Four legs carry an overhead track with a robot arm travelling under it. This is one leg, between its foot plate and its head plate.

Heights are from the top of the foot plate:
- The head plate's underside lies at 4,460 mm. Its M24 bolts stand in two rows, 300 mm either side of the leg's axis, and need 35 mm of spanner room.
- A brace seat, 480 mm high and 430 mm wide, lies flat on the inner face, centred at 3,195 mm.
- Sloping foot plates meet all four sides up to 1,410 mm.
- Load: 60 kN down, and 1.1 kN sideways at the top in either direction. Sway there must stay under 0.3 mm, taking the foot as fixed.
- Indoors.
- 48 a year, at low cost.

Stiffness sizes this leg, not strength: 60 kN on about 23,000 mm² is under 3 MPa. As a cantilever 4,460 mm high, a 400 mm square tube with a 12 mm wall would sway 0.35 mm under 1.1 kN. At 500 mm the sway is 0.17 mm, equal both ways because the section is square.

The 500 mm tube also suits its neighbours. Its corners are drawn with a 24 mm radius, but cold-formed tube with this wall comes with about 36 mm, which leaves 428 mm of flat face. The 430 mm brace seat then reaches 1 mm on to the curve at each side. At the largest radius allowed, 43 mm, it reaches 8 mm, and the gap under its edge is 0.8 mm, which the fillet weld still closes. The bolt rows lie 50 mm outside its walls.

It is standard S355 hollow section, sawn square at both ends to 4,460 mm. A plate box of the same size would need four long seams for nothing. There are no holes in it: everything that joins it is welded on, so sawing is the only work before welding.

The part in CadQuery (millimetres):

```python
"""Column."""

import cadquery as cq

SOFFIT = 4620
COLUMN = 500
TUBE_WALL = 12
FOOT_Z = 50
FOOT_T = 40
HEAD_PLATE_T = 40
SEAT_T = 30
FOOT_TOP = FOOT_Z + FOOT_T
COLUMN_TOP = SOFFIT - SEAT_T - HEAD_PLATE_T


def box_section(size, wall, length):
    """A hollow section. Its outer corners are drawn at twice the wall; EN 10219 has about three times for walls over 10 mm."""
    outline = cq.Workplane("XY").rect(*size).extrude(length).edges("|Z").fillet(2 * wall)
    bore = (
        cq.Workplane("XY")
        .rect(size[0] - 2 * wall, size[1] - 2 * wall)
        .extrude(length)
        .edges("|Z")
        .fillet(wall)
    )
    return outline.cut(bore)


column = box_section((COLUMN, COLUMN), TUBE_WALL, COLUMN_TOP - FOOT_TOP)

result = column
```
